- Job: first reduction, 32 to 1, between the lift motor's worm and the next gear in a disc changer.
- Datum: this gear's axis, and the top face of the steel plate it runs on (z = 0).
- Axle: a steel shoulder, 3 mm across and 7.9 mm long, under a 6 mm head.
- Worm: nylon, single start, module 0.5, pitch radius 3 mm. Its axis lies level at z = 5 mm, 11 mm from the gear's axis.
- Driven gear: glass-filled nylon, 48 teeth, module 0.5, 15.5 mm away. Its teeth lie at z 0.5 to 3.0 mm and may rise by 0.3 mm. It must turn once for 3.43 turns of this gear.
- Load: 22 N mm when the motor stalls (1.95 N mm x 32 at 35% efficiency). It also holds the lift at rest.
- Greased; -30 to 80 °C.
- 100,000 a year.

Both ratios and centre distances call for a 32-tooth wheel above a 14-tooth pinion, in one piece. Acetal suits it: it slides well against the nylon on both sides and moulds to fine teeth.

The pinion takes the lower 3.4 mm. That carries the wheel over the driven gear with 0.1 mm left when that gear has risen fully. The wheel's 3 mm of teeth are centred on the worm within 0.2 mm. They are straight, so the mould opens along the axis.

At stall the pinion's teeth carry 22 / 3.5 = 6.3 N. They are 0.65 mm thick at the root, and one tooth carries the load alone up to 0.73 mm above it. Over the 2.5 mm that mesh, that bends it with about 6 x 6.3 x 0.73 / (2.5 x 0.65²) = 26 MPa. Acetal bears that, though with less in hand when hot: it yields at about 65 MPa at 23 °C and about 35 MPa at 80 °C.

The 3.2 mm bore leaves 1.3 mm of wall under the pinion's roots. A 5.4 mm hub brings the height to 7.6 mm, for 0.3 mm of end play. A small boss on the wheel takes the gate, clear of the screw's head.

CAD program (FreeCAD, mm):

```python
"""Worm gear."""

import math

import FreeCAD as App
import Part
from FreeCAD import Vector

DRAFT = 1
MODULE = 0.5
BACKLASH = 0.1
PINION = 14
WORM_WHEEL = 32
AXLE_HOLE = 3.2
SHOULDERS = {"guide": 1.9, "pivot": 2.8, "pin": 3.7, "axle": 7.9}
WORM_GEAR_STEP = 3.4
GEARS_H = 6.4
HUB_H = SHOULDERS["axle"] - 0.3
GATE_R = 4.8


def gear(teeth, z, width, m=MODULE):
    """Involute teeth of 20 degrees, the first on +x."""
    pitch_r, pressure = m * teeth / 2, math.radians(20)
    base_r, root_r, tip_r = pitch_r * math.cos(pressure), pitch_r - 1.25 * m, pitch_r + m
    thickness = math.pi / 2 * m - BACKLASH

    def flank(r, k, side):
        roll = math.acos(min(base_r / r, 1))
        half = thickness / (2 * pitch_r) + math.tan(pressure) - pressure - math.tan(roll) + roll
        angle = 2 * math.pi * k / teeth + side * half
        return Vector(r * math.cos(angle), r * math.sin(angle), z)

    profile = []
    for k in range(teeth):
        profile += [
            Part.LineSegment(flank(root_r, k, -1), flank(base_r, k, -1)),
            Part.Arc(flank(base_r, k, -1), flank(pitch_r, k, -1), flank(tip_r, k, -1)),
            Part.LineSegment(flank(tip_r, k, -1), flank(tip_r, k, 1)),
            Part.Arc(flank(tip_r, k, 1), flank(pitch_r, k, 1), flank(base_r, k, 1)),
            Part.LineSegment(flank(base_r, k, 1), flank(root_r, k, 1)),
            Part.LineSegment(flank(root_r, k, 1), flank(root_r, (k + 1) % teeth, -1)),
        ]
    wire = Part.Wire([curve.toShape() for curve in profile])
    return Part.Face(wire).extrude(Vector(0, 0, width))


def stepped_gear(lower, upper, step):
    hub = Part.makeCylinder(5.4 / 2, HUB_H - GEARS_H, Vector(0, 0, GEARS_H))
    return (
        gear(lower, 0, step)
        .fuse(gear(upper, step, GEARS_H - step))
        .fuse(hub)
        .cut(Part.makeCylinder(AXLE_HOLE / 2, HUB_H + 2, Vector(0, 0, -1)))
    )


# takes the gate, clear of the screw's head
gate_post_h = HUB_H - GEARS_H
gate_post = Part.makeCone(
    2 / 2,
    2 / 2 - gate_post_h * math.tan(math.radians(DRAFT * 5)),
    gate_post_h,
    Vector(GATE_R, 0, GEARS_H),
)

result = stepped_gear(PINION, WORM_WHEEL, WORM_GEAR_STEP).fuse(gate_post).removeSplitter()
Part.show(result)
```
